A link carries the steering motion of a small robot from a motor's crank to the left wheel's steering arm. It joins two upright 8 mm pins 130 mm apart, one rising from the arm and one hanging from the crank, whose underside is 11 mm above the arm's top; each pin turns in a flanged bush, 10 mm outside, 7.5 mm long with a 15 x 1 mm flange. Crank and arm are both 73 mm long and swing 30° each way from a line 11° off square to the link, and a limiter in the drive slips at 5 N m. A fixed stop catches the crank at each end of its swing. Three links are needed a year, for dry indoor use.

The force that the limiter lets through peaks at full lock, where the crank stands 41° off square: 5 N m / (73 mm × cos 41°) = 91 N. Almost any bar would carry that, so the bushes and the 11 mm gap set the size.

I cut it by laser from 8 mm 6061-T6 plate and ream the two eyes. At 8 mm it is thicker than the bush's body is long, and with one 1 mm flange at each end it still has room between arm and crank. The 18 mm width leaves 4 mm of wall round each bush: 91 N over 64 mm² is 1.4 MPa. A blow on a wheel that presses the crank against a stop bypasses the limiter and can exceed 91 N, but this section yields only at 64 mm² × 240 MPa = 15 kN.

The ends are round, and the eyes are 130 mm apart like the pins, so that arm and crank stay parallel and turn through the same angle. Each eye has a 0.8 mm chamfer on both faces. It clears the bend under the bush's flange, and the bush can go in from either side, as the two flanges face opposite ways.

The part in FreeCAD (millimetres):

```python
"""Drag link."""

import FreeCAD as App
import Part
from FreeCAD import Vector

BUSH_LEAD = 0.8  # it also clears the bend under a wrapped bush's flange
KINGPIN_Y = 105
PLATE_T = 8  # all aluminium plate
BAR_W = 18
STEER_MOTOR_Y = 25
BUSH_D = 10

centres = KINGPIN_Y + STEER_MOTOR_Y
wide = BAR_W
thick = PLATE_T
stock = 0

x = centres / 2
r = wide / 2
outline = Part.Wire([
    Part.LineSegment(Vector(-x, -r, 0), Vector(x, -r, 0)).toShape(),
    Part.Arc(Vector(x, -r, 0), Vector(x + r, 0, 0), Vector(x, r, 0)).toShape(),
    Part.LineSegment(Vector(x, r, 0), Vector(-x, r, 0)).toShape(),
    Part.Arc(Vector(-x, r, 0), Vector(-x - r, 0, 0), Vector(-x, -r, 0)).toShape(),
])
bar = Part.Face(outline).extrude(Vector(0, 0, thick))

bore_r = BUSH_D / 2 - stock
for side in (-x, x):
    bar = bar.cut(Part.makeCylinder(bore_r, thick, Vector(side, 0, 0)))

# the lead-ins, at both ends of each hole
rims = [e for e in bar.Edges
        if isinstance(e.Curve, Part.Circle) and abs(e.Curve.Radius - bore_r) < 1e-6]
bar = bar.makeChamfer(BUSH_LEAD + stock, rims)

result = bar
Part.show(result)
```
